- The left wing length between a drone's body and its rotor boom, 248 mm long.
- Datum: the spar axis at the body end; x aft, y outboard, z up.
- Aerofoil at the body: x -139 to 239, 48 mm thick. At the boom: x -93 to 218, 38 mm thick.
- A 28 mm carbon tube on the axis takes the bending and is bonded in.
- The body has two spigots 8 mm long and 24 mm high, at x -74 to -30 and 36 to 104.
- A 5 mm aluminium rib is let in flush at the boom end. Motor leads pass it at x ±34, and boom bolts at x ±20.
- A 40 x 80 mm circuit board lies at x 84, y 190, with its underside at z -6. It is reached from above through a gasketed hatch of 62 x 92 mm.
- One rotor at full thrust twists the piece with 39 N·m.
- 0 to 40 °C, light rain. 40 a year; no mould budget.

The tube takes the bending, so this shell has to hold the wing's shape and carry 39 N·m of twist into the body. Sintered PA12 gives skin, ribs, sockets and board posts in one piece without a mould.

The skin is 1.4 mm. The hatch cuts the upper skin open, so a 2 mm web ahead of it closes a smaller box beside it. That box encloses about 3,200 mm², and the skin's shear stress is 39,000 / (2 x 3,200 x 1.4) = 4.4 MPa.

Two 2 mm ribs with windows and a thin rear web hold the section, and stringers stiffen the skins. Four collars, 10 to 12 mm long, tie the spar tube to both skins.

The 2 mm wall at the body end has openings for the two spigots, with 0.15 mm of glue gap. The boom end has a 5 mm deep pocket for the metal rib, backed by 5 mm of nylon. Holes of 8 mm in the rear web let powder out.

The part in CadQuery (millimetres):

```python
"""Left inner wing, drawn as the right one and mirrored.

In the result the spar axis lies at x 786, z 0, and y runs inboard: the boom end is at y 18, the body end at y 266.
"""

import math
import cadquery as cq

INNER_WALL = 1.4
RIB, END_RIB = 1.2, 2.0
BOND, SEAM = 0.15, 0.4  # glue gap or play, a side, in printed seats; gap round hatches
SPAR_X = 786  # also midway between the rotors
CAMBER, TRAILING_EDGE = 0.03, 0.8
SADDLE = 18  # half the width of the slice of wing that belongs to the boom
FAIRING_END = -266
INNER_WING = [(FAIRING_END, 647, 1025, 22, 26, 0), (-200, 668, 1018, 21, 22, 0), (-130, 681, 1013, 20, 20, 0),
              (-SADDLE, 693, 1004, 19, 19, 0)]
CENTRE_SPAR = (28, 25.1)
BOOM_BOLT = 20
BOOM_RIB = 5
JOINT_RIB_END = 930
FEED_X = 34
RIB_WAYS = ((SPAR_X - FEED_X, 0), (SPAR_X + FEED_X, 0))
GROMMET_D = 17
NODE_X = 870
NODE_H = -6
NODE_SIZE = (40, 80)
NODE_S, NODE_SCREWS = -76, ((-16, 16), (16, -30))
NODE_HATCH = (62, 92)
NODE_HATCH_SCREWS = (53, 64)
NODE_HATCH_H = 13.3
NODE_HATCH_TILT = 5
FRONT_WEB_X = 804
REAR_WEB_X = 950
SPIGOT = 8
STRINGER, STRINGERS = 1.0, {1: ((0.15, 0.28, 0.41, 0.54, 0.67), 0.45), -1: ((0.25, 0.41, 0.57), 0.32)}
ROOT_SPIGOTS = ((712, 756, 24), (822, 890, 24))  # from x, to x, height
INNER_RIBS, INNER_WINDOWS, INNER_WEB_HOLES = (-195, -128), ((712, 760), (832, 884), (892, 938)), (-230, -162, -76)
GASKET_SEAT = 1.4
FINGER = 16
TAPPING_PILOT = 1.7
LEAD_IN = 0.4


def row_at(rows, t):
    """The row at t, on smooth curves through the rows that never overshoot them."""
    rates = [[(v - u) / (b[0] - a[0]) for u, v in zip(a, b)] for a, b in zip(rows, rows[1:])]
    inner = [[2 * p * q / (p + q) if p * q > 0 else 0 for p, q in zip(a, b)] for a, b in zip(rates, rates[1:])]
    slopes = [rates[0], *inner, rates[-1]]
    k = min(max(sum(row[0] <= t for row in rows) - 1, 0), len(rows) - 2)
    step = rows[k + 1][0] - rows[k][0]
    f = (t - rows[k][0]) / step
    return [(1 - f) ** 2 * ((1 + 2 * f) * a + f * step * p) + f * f * ((3 - 2 * f) * b + (f - 1) * step * q)
            for a, b, p, q in zip(rows[k], rows[k + 1], slopes[k], slopes[k + 1])]


def spread(start, end, count):
    return [start + (end - start) * k / (count - 1) for k in range(count)]


def foil_point(u, lead, trail, over, under, camber):
    """u runs from -1 at the trailing edge, under the section and round its nose, to 1."""
    chord, f = trail - lead, u * u
    mean = 4 * camber * chord * (f * (1 - f) - 0.21)
    return cq.Vector(lead + chord * f, 0, mean + 2.6 * (over if u > 0 else under) * u * (1 - f) + TRAILING_EDGE / 2 * u * f)


def foil(lead, trail, over, under, camber=0.0, wall=0.0):
    """An aerofoil in the XZ plane; with a wall, the outline inside that wall."""
    shape, end = (lead, trail, over, under, camber), 1.0
    while wall and (foil_point(end, *shape) - foil_point(-end, *shape)).z < 2 * wall + TRAILING_EDGE:
        end -= 0.001
    points = []
    for u in spread(-end, end, 21):
        along = (foil_point(u + 0.001, *shape) - foil_point(u - 0.001, *shape)).normalized()
        points.append(foil_point(u, *shape) + cq.Vector(along.z, 0, -along.x) * wall)
    return cq.Wire.assembleEdges([
        cq.Edge.makeSpline(points, parameters=[float(k) for k in range(21)]),
        cq.Edge.makeLine(points[-1], points[0]),
    ])


def wing_body(rows, start, end, count, wall=0.0):
    """The wing between two stations; with a wall, the room inside it."""
    stations = [row_at(rows, s) for s in spread(start, end, count)]
    sections = [foil(*shape, CAMBER, wall).moved(cq.Location((0, s, rise))) for s, *shape, rise in stations]
    return cq.Workplane(obj=cq.Solid.makeLoft(sections))


NODE_SEAT = cq.Plane((NODE_X, NODE_S, NODE_H), (1, 0, 0), (0, 0, 1))
NODE_HATCH_SEAT = cq.Plane(cq.Location((NODE_X, NODE_S, NODE_HATCH_H), (0, 1, 0), NODE_HATCH_TILT))


def grid(length, width):
    return [(x, y) for x in (-length / 2, length / 2) for y in (-width / 2, width / 2)]


def block(xs, ys, zs):
    sizes = [b - a for a, b in (xs, ys, zs)]
    return cq.Workplane("XY", origin=(xs[0], ys[0], zs[0])).box(*sizes, centered=False)


def barrel(plane, d, start, end, points=((0, 0),)):
    return cq.Workplane(plane).workplane(offset=start).pushPoints(list(points)).circle(d / 2).extrude(end - start)


def prism(plane, sketch, start, end):
    return cq.Workplane(plane).workplane(offset=start).placeSketch(sketch).extrude(end - start)


def rounded(size, radius, grow=0.0):
    return cq.Sketch().rect(size[0] + 2 * grow, size[1] + 2 * grow).vertices().fillet(radius + grow)


def section(s):
    """A workplane across the wing at s; what is extruded from it runs towards the body."""
    return cq.Workplane("XZ", origin=(0, s, 0))


def rib_window(rows, s, start, end):
    """A lightening hole between two x that leaves a cap above and below."""
    _, lead, trail, over, under, rise = row_at(rows, s)
    places = [math.sqrt((x - lead) / (trail - lead)) for x in (start + 4, end - 4)]
    top = min(foil_point(u, lead, trail, over, under, CAMBER).z for u in places)
    bottom = max(foil_point(-u, lead, trail, over, under, CAMBER).z for u in places)
    return (
        section(s + 2)
        .pushPoints([((start + end) / 2, (top + bottom) / 2 + rise)])
        .slot2D(end - start, min(top - bottom - 7, end - start - 2))
        .extrude(4)
    )


def stringers(rows, start, end, count):
    """Blades along both skins, which keep them from buckling up to 6.5 g, or 4.5 g if the print is wavy"""
    stations = [row_at(rows, s) for s in spread(start, end, count)]
    blades = []
    for side, (shares, depth) in STRINGERS.items():
        for u in (side * math.sqrt(share) for share in shares):
            wires = []
            for row in stations:
                p = foil_point(u, *row[1:5], CAMBER)
                wires.append(cq.Workplane("XZ", origin=(p.x, row[0], p.z)).rect(STRINGER, 2 * depth * row[3]).val())
            blades.append(cq.Solid.makeLoft(wires, True))
    return cq.Workplane().newObject(blades)


def joint_rib(row, start, end, grow=0.0):
    outline = foil(*row[1:5], CAMBER, 2.2 - grow).moved(cq.Location((0, start, 0)))
    rib = cq.Workplane(obj=cq.Solid.extrudeLinear(outline, [], cq.Vector(0, end - start, 0)))
    return rib.intersect(block((row[1] + 14 - grow, JOINT_RIB_END + grow), (start - 1, end + 1), (-30, 30)))


def make_right_inner_wing():
    start, end, seat = FAIRING_END, -SADDLE, -SADDLE - BOOM_RIB
    posts = [(side * x, y) for x, y in NODE_SCREWS for side in (-1, 1)]
    finger = [(NODE_HATCH[0] / 2, 0)]
    hatch_screws = grid(*NODE_HATCH_SCREWS)

    ribs = cq.Workplane()
    for s in INNER_RIBS:
        rib = block((500, 1100), (s - END_RIB / 2, s + END_RIB / 2), (-60, 60))
        for span in INNER_WINDOWS:
            rib = rib.cut(rib_window(INNER_WING, s, *span))
        ribs = ribs.union(rib)
    ribs = (
        ribs.union(stringers(INNER_WING, start, end, 3))
        .cut(prism(NODE_SEAT, rounded(NODE_SIZE, 1, 3), -2.5, 40))
        .union(block((REAR_WEB_X - RIB / 2, REAR_WEB_X + RIB / 2), (start, end), (-30, 30)))
    )
    for s in (start + 4, *INNER_RIBS, seat - 4):  # collars that tie the spar to both skins
        ribs = ribs.union(block((SPAR_X - 19, SPAR_X + 19), (s - 6, s + 6), (-30, 30)))
    ribs = (
        ribs
        # closes the torsion box beside the hatch
        .union(block((FRONT_WEB_X, FRONT_WEB_X + END_RIB), (INNER_RIBS[1], end), (-30, 30)))
        .union(barrel(NODE_SEAT, 6, -15, 0, posts))
        .union(prism(NODE_HATCH_SEAT, rounded(NODE_HATCH, 6, 2.5), -2 - GASKET_SEAT, 20))
        .union(barrel(NODE_HATCH_SEAT, FINGER + 3, -2, 20, finger))
        .union(barrel(NODE_HATCH_SEAT, 6, -6.5, 0, hatch_screws))
    )

    bore = CENTRE_SPAR[0] + 2 * BOND
    lead_in = cq.Solid.makeCone(
        bore / 2 + 2 * LEAD_IN, bore / 2 - LEAD_IN, 3 * LEAD_IN,
        cq.Vector(SPAR_X, start - LEAD_IN, 0), cq.Vector(0, 1, 0),
    )
    bolts = [(SPAR_X - BOOM_BOLT, 0), (SPAR_X + BOOM_BOLT, 0)]
    cuts = (
        joint_rib(INNER_WING[-1], seat, end + 1, BOND)
        .union(section(end).pushPoints([(SPAR_X, 0)]).circle(bore / 2).extrude(end - start + 1))
        .union(lead_in)
        .union(section(end).pushPoints(bolts).circle(7 / 2).extrude(BOOM_RIB + 2))
    )
    for x0, x1, height in ROOT_SPIGOTS:
        cuts = cuts.union(
            section(start + SPIGOT + 1)
            .pushPoints([((x0 + x1) / 2, 0)])
            .slot2D(x1 - x0 + 2 * BOND, height + 2 * BOND)
            .extrude(SPIGOT + 2)
        )
    cuts = (
        cuts.union(section(end).pushPoints(list(RIB_WAYS)).circle((GROMMET_D + 0.6) / 2).extrude(2 * BOOM_RIB + 1))
        .union(barrel(NODE_SEAT, TAPPING_PILOT, -5.6, 1, posts))
        .union(prism(NODE_HATCH_SEAT, rounded(NODE_HATCH, 6, SEAM), -GASKET_SEAT, 20))
        .union(prism(NODE_HATCH_SEAT, rounded(NODE_SIZE, 1, 2), -4.5, 1))
        .union(barrel(NODE_HATCH_SEAT, FINGER, 0, 20, finger))
        # the hatch is screwed down on these bosses
        .cut(barrel(NODE_HATCH_SEAT, 4.4, -GASKET_SEAT, 0, hatch_screws))
        .union(barrel(NODE_HATCH_SEAT, TAPPING_PILOT, -7, 1, hatch_screws))
        .union(
            cq.Workplane("YZ", origin=(REAR_WEB_X - 2, 0, -1.5))
            .pushPoints([(s, 0) for s in INNER_WEB_HOLES])
            .circle(8 / 2)
            .extrude(4)
        )
    )

    room = wing_body(INNER_WING, start + END_RIB, seat - BOOM_RIB, 5, INNER_WALL)
    return wing_body(INNER_WING, start, end, 5).cut(room.cut(ribs)).cut(cuts)


result = make_right_inner_wing().mirror("XZ")
```
